When a servo's glass-filled nylon top cover is lowered, it has to find the free end of a gear pin and then support it, and this bush in the cover does both. Taking the top of the gear below as zero, the gear needs 0.15 mm of end play, the cover's boss starts at 0.2 mm, the 1.2 mm hardened pin ends at 1.25 mm with a 0.1 mm chamfer, and the cover's outer skin lies at 2.25 mm on a pad 1.8 mm wide over the pin, but as low as 1.95 mm beside the pad, 1.5 mm from the pin's axis. The boss can be up to 4.8 mm across. At stall the pin pushes sideways with 90 N; 30,000 servos a year use one each.

Straight in the nylon, 90 N on 1.05 mm of a 1.2 mm pin would be 71 MPa. A bush 3.0 mm across and 1.35 mm long spreads it to about 23 MPa and leaves 0.9 mm of boss around it.

The pin has to enter as the cover comes down, so the bore is 1.205 mm, a close slip fit, with a 0.2 mm chamfer at its mouth. Past both chamfers, 0.8 mm of pin bears in the bore, at about 94 MPa. That is a load for metal, and brass C360 suits a small part turned, drilled, reamed and parted off from bar; a drill alone would not hold the slip fit.

The bush stands 0.05 mm out of the boss, so the gear touches brass at the end of its play and never the nylon. It runs on 0.25 mm past the pin's end and still leaves 0.75 mm of cover above it under the pad, and 0.45 mm at the thinnest, over its rim beside the pad. The pin pushes sideways, so this skin does not carry its load. The far end is tapered to start it in its seat, and a knurl holds it there.

The part in FreeCAD (millimetres):

```python
"""Middle bush. Its z = 0 is the mouth, 0.15 mm above the top of the gear."""

import FreeCAD as App
import Part
from FreeCAD import Vector

LEAD_IN = 0.2
MIDDLE_PIN_D = 1.2
PIN_SLIP = 0.005
MIDDLE_BUSH = (3.0, 1.35, MIDDLE_PIN_D + PIN_SLIP)  # presses on its seat with 90 N, 23 MPa, at stall
BUSH_TAPER = 0.06
BUSH_TAPER_L = 0.12


def cut_lead_in(shape, diameter, size=LEAD_IN):
    """Chamfers the mouth of a seat that reaches up from z = 0."""
    return shape.cut(Part.makeCone(diameter / 2 + size, diameter / 2 - size, 2 * size))


def pin_bush(outside, length, bore):
    """The pin enters at z = 0; the other end leads into the seat."""
    # the knurl outside is drawn plain
    body = Part.makeCylinder(outside / 2, length - BUSH_TAPER_L)
    taper = Part.makeCone(outside / 2, outside / 2 - BUSH_TAPER, BUSH_TAPER_L,
                          Vector(0, 0, length - BUSH_TAPER_L))
    bush = body.fuse(taper).removeSplitter()
    bush = bush.cut(Part.makeCylinder(bore / 2, length))
    return cut_lead_in(bush, bore)


result = pin_bush(*MIDDLE_BUSH)
Part.show(result)
```
